This arm holds a microscope's lamp and condenser over the stage and slides on a column behind. Datum: the light axis at the arm's underside. 2,000 a year.

- Column: 42 mm wide, front face 128 mm behind, with a T-slot. A nut in the slot has an M5 thread 20 mm below the datum, for a hand clamp, and an M4 thread 6 mm below it, for a sprung drag screw. Both are worked from the front.
- Condenser: hangs from the underside, centred by a 49.9 mm spigot 2.5 mm high, with M3 threads 13 mm to each side and 25 mm behind.
- Lamp base: sits 59 mm up, on two M3 screws 22.5 mm to each side and 19 mm behind.
- Lamp lead: held on top of the arm by a clip, on an M3 screw 14 mm to the left (seen from the front) and 85 mm behind.
- Light path: 48 mm clear.
- Load: 12 N of lamp and condenser, plus a 50 N push at the axis.
- Room: 70 mm wide; below the underside only from 90 mm behind.

A hollow tower, a bridge and a clamp in one piece would be slow to mill, and at 2,000 a year a die-casting tool pays. In A380 the cores leave walls of roughly 2 to 6.5 mm, all with draft.

The bridge is 33 mm high and open below, with a 3 mm roof and sides. Its section has I = 37,000 mm⁴. At the clamp's front, 99 mm from the axis, 62 N gives 62 x 99 x 23 / 37,000 = 4 MPa.

The clamp reaches down to 52 mm below the datum, 32 mm below the clamp screw. The load tilts the arm about that lower end and pulls the screw with at most 62 x 128 / 32 = 248 N. Tightened by hand to 0.5 N m, an M5 screw gives about 500 N. Its channel is milled, because draft would spoil the fit: 42.3 mm wide, 0.15 mm clear on each side.

The wall on the column is 5 mm thick, with a conical seat for the clamp screw. Larger holes in the front wall let both screws through. A 50 mm hole in the tower's 4 mm floor centres the condenser.

The part in CadQuery (millimetres):

```python
"""Lamp arm."""

import cadquery as cq

WALL = 3
CORE_DRAFT = 1.5
AXIS_Y = 126
COLUMN_Y = 254
COLUMN_HALF = 21
TOWER_H = 59
CLAMP_Z = -20
REACH = COLUMN_Y - AXIS_Y
CLAMP_WALL = 5
BRIDGE_H = 33
DRAG_ABOVE = 14
BASE_SCREWS, IRIS_SCREWS = [[(-x, y), (x, y)] for x, y in ((22.5, 19), (13, 25))]
APERTURE = 48
PITCH = {2: 0.4, 3: 0.5, 4: 0.7, 5: 0.8}
CABLE_CLIP = (-14, 85, BRIDGE_H)


def block(x0, x1, y0, y1, z0, z1):
    return cq.Workplane().box(x1 - x0, y1 - y0, z1 - z0, centered=False).translate((x0, y0, z0))


def pad(sketch, z0, z1, draft=0):
    """Extrudes a sketch from z0 to z1, narrowing by the draft."""
    return cq.Workplane(origin=(0, 0, z0)).placeSketch(sketch).extrude(z1 - z0, taper=draft)


def holes(work, *steps):
    """A stepped hole of (diameter, depth) under each place."""
    tool = cq.Workplane()
    for d, depth in steps:
        tool = tool.union(work.circle(d / 2).extrude(-depth))
    return tool


def tapped(work, d, depth):
    return holes(work, (d, depth), (d - PITCH[d], depth + 3 * PITCH[d]))


def outline(*points, r):
    return cq.Sketch().polygon([*points, points[0]]).vertices().fillet(r).reset()


def mirrored(*points, r):
    """An outline from its right half."""
    return outline(*points, *[(-x, y) for x, y in reversed(points)], r=r)


def oblong(x0, x1, y0, y1, r):
    return outline((x0, y0), (x1, y0), (x1, y1), (x0, y1), r=r)


def nose(r, half, back, corner, z0, z1, draft):
    """A round front between flat sides."""
    sides = pad(oblong(-half, half, -2 * r, back, corner), z0, z1, draft)
    return (
        cq.Workplane(origin=(0, 0, z0))
        .circle(r)
        .extrude(z1 - z0, taper=draft)
        .union(block(-2 * r, 2 * r, 5, 2 * r, min(z0, z1), max(z0, z1)))
        .intersect(sides)
    )


def arm_casting():
    def plan(front):
        return mirrored(
            (28, front),
            (28, REACH - 9),
            (25, REACH + 7),
            (COLUMN_HALF - 0.5, REACH + 7),
            (COLUMN_HALF - 1.5, REACH + 1.3),
            r=1.5,
        )

    well = nose(27.5, 26.5, 29.5, 2.5, TOWER_H, 4, 1.3)
    for x, y in BASE_SCREWS:
        well = well.cut(pad(oblong(-8.5, 8.5, -4, 4, 3.5), 0, TOWER_H, 1).translate((x * 1.2, y, 0)))

    return (
        nose(32, 30, 34, 4, 0, TOWER_H, 1)
        .union(pad(plan(28), 0, BRIDGE_H, 1))
        .union(pad(plan(REACH - 29), 0, -52, 1))
        .cut(well)
        .cut(pad(oblong(-25, 25, 34, REACH - 29, 3), 0, 30, CORE_DRAFT))
        .cut(pad(oblong(-24.5, 24.5, REACH - 26, REACH - CLAMP_WALL, 2), -52, 30, 1.1))
    )


clamp = cq.Workplane("XZ", origin=(0, REACH - 30, CLAMP_Z))
drag = cq.Workplane("XZ", origin=(0, REACH - CLAMP_WALL - 25, CLAMP_Z + DRAG_ABOVE))
floor = cq.Workplane(origin=(0, 0, 4))
tower = cq.Workplane(origin=(0, 0, TOWER_H))

# seat of the clamp screw
seat = cq.Solid.makeCone(5.5, 0, 3.3, cq.Vector(0, REACH - CLAMP_WALL, CLAMP_Z), cq.Vector(0, 1, 0))

result = (
    arm_casting()
    .cut(block(-COLUMN_HALF - 0.15, COLUMN_HALF + 0.15, REACH, REACH + 10, -60, 40))
    .cut(holes(clamp, (11, 30 - CLAMP_WALL), (5.5, 30)))
    .cut(cq.Workplane(obj=seat))
    .cut(holes(drag, (9.5, 8), (4.5, 30)))
    .cut(holes(floor, (APERTURE + 2, 4)))
    .cut(holes(floor.pushPoints(IRIS_SCREWS), (3.4, 4)))
    .cut(tapped(tower.pushPoints(BASE_SCREWS), 3, 8))
    .cut(holes(cq.Workplane(origin=CABLE_CLIP), (3, WALL)))
)
```
